The cargo latch on our drone is a 6 mm shaft with sprung hooks. This lever turns the shaft to open them. One is pushed by a servo, another by a finger, so 200 a year.

Datum: shaft axis, seen along it, x to the right and y up. The servo's axis is at (-20, 0). Its horn carries a 5 mm drive pin on a 13 mm radius, with 7 mm of free length. Shut, the pin's centre is at (-16.6, 12.6); to open, it turns 100° anticlockwise. The shaft must then have turned about 35° the same way.

The hooks must also be free to open by themselves when a box is pushed in, without turning the servo. The frame's floor is at y = -12, and the lever mustn't touch it even at 38°. Stalled at the end of its travel, the servo pushes with about 190 N. The fixing to the shaft must carry torque.

Because the hooks must move without the servo, the lever can't have a slot or an eye for the pin. It gets one open face, below the pin, with 0.3 mm of clearance when shut. The pin can only push it.

The shape is flat, so I cut it by laser from 6 mm 6061-T6 plate, and ream the shaft's hole and a 2 mm cross-pin hole through the 14 mm hub.

**Length:** the pin slides outward as it turns, from 21 to 33 mm from the shaft. The arm is 37 mm long, which keeps the pin on the flat. At the end the servo is geared down 33 / 13 = 2.5 times.

**Strength:** the slimmest section is about 4.5 mm deep, 14 mm out. At stall it sees 190 × 19 / (6 × 4.5² / 6) = 180 MPa, below the alloy's yield of some 275.

At 38° the arm's lowest point is about 9 mm below the shaft, clear of the floor.

The part in build123d (millimetres):

```python
"""Latch lever. The servo's horn or a finger presses it down to open the hooks. Nothing holds it, so the spring shuts them without turning the servo."""

import math
from build123d import *

LEAD_IN = 0.4
PIN_PLAY = 0.03
HOOK_T = 6
SHAFT_D = 6
CROSS_PIN_D = 2
LEVER_LENGTH = 37
HOOK_HUB = 7
SERVO_Y = -20
HORN = 13
HORN_ANGLE = 75
HORN_PIN_D = 5
HORN_AT = (HORN * math.cos(math.radians(HORN_ANGLE)), HORN * math.sin(math.radians(HORN_ANGLE)))
LEVER_ANGLE = math.degrees(math.atan2(HORN_AT[1], SERVO_Y + HORN_AT[0]))
DOWN = (0, 0, -1)
AHEAD = (-1, 0, 0)


def outline(corners):
    """A face through the corners (x, y) or (x, y, radius)."""
    with BuildSketch() as sketch:
        Polygon(*[(x, y) for x, y, *_ in corners], align=None)
        for x, y, *radius in corners:
            if any(radius):
                fillet(sketch.vertices().sort_by_distance((x, y, 0))[0], radius[0])
    face = sketch.face()
    return face if face.normal_at().Z > 0 else -face


def boss(d, at, along, length, mode=Mode.ADD):
    """A round boss on the part being built."""
    extrude(Face(Wire.make_circle(d / 2, Plane(at, z_dir=along))), length, dir=along, mode=mode)


def drill(d, at, along, depth):
    boss(d, at, along, depth, Mode.SUBTRACT)


def lead_in(d, at, along, size=LEAD_IN):
    """A 45 degree chamfer on the mouth of a bore."""
    add(Solid.make_cone(d / 2 + size, d / 2 - size, 2 * size, Plane(at, z_dir=along)), mode=Mode.SUBTRACT)


def pierce(d, points):
    """Round holes in the sketch being drawn."""
    with Locations(*points):
        Circle(d / 2, mode=Mode.SUBTRACT)


face = HORN_PIN_D / 2 + 0.3
with BuildPart() as lever:
    with BuildSketch():
        add(Rot(0, 0, LEVER_ANGLE) * outline([(3.5, -6), (15, face, 6), (LEVER_LENGTH, face, 1.5), (LEVER_LENGTH, face + 5, 2), (17, face + 6, 20), (0, 0)]))
        Circle(HOOK_HUB)
        pierce(SHAFT_D + PIN_PLAY, [(0, 0)])
    extrude(amount=HOOK_T)
    drill(CROSS_PIN_D, (HOOK_HUB + 1, 0, HOOK_T / 2), AHEAD, 3 * HOOK_HUB)
    lead_in(SHAFT_D + PIN_PLAY, (0, 0, HOOK_T), DOWN)

result = lever.part
```
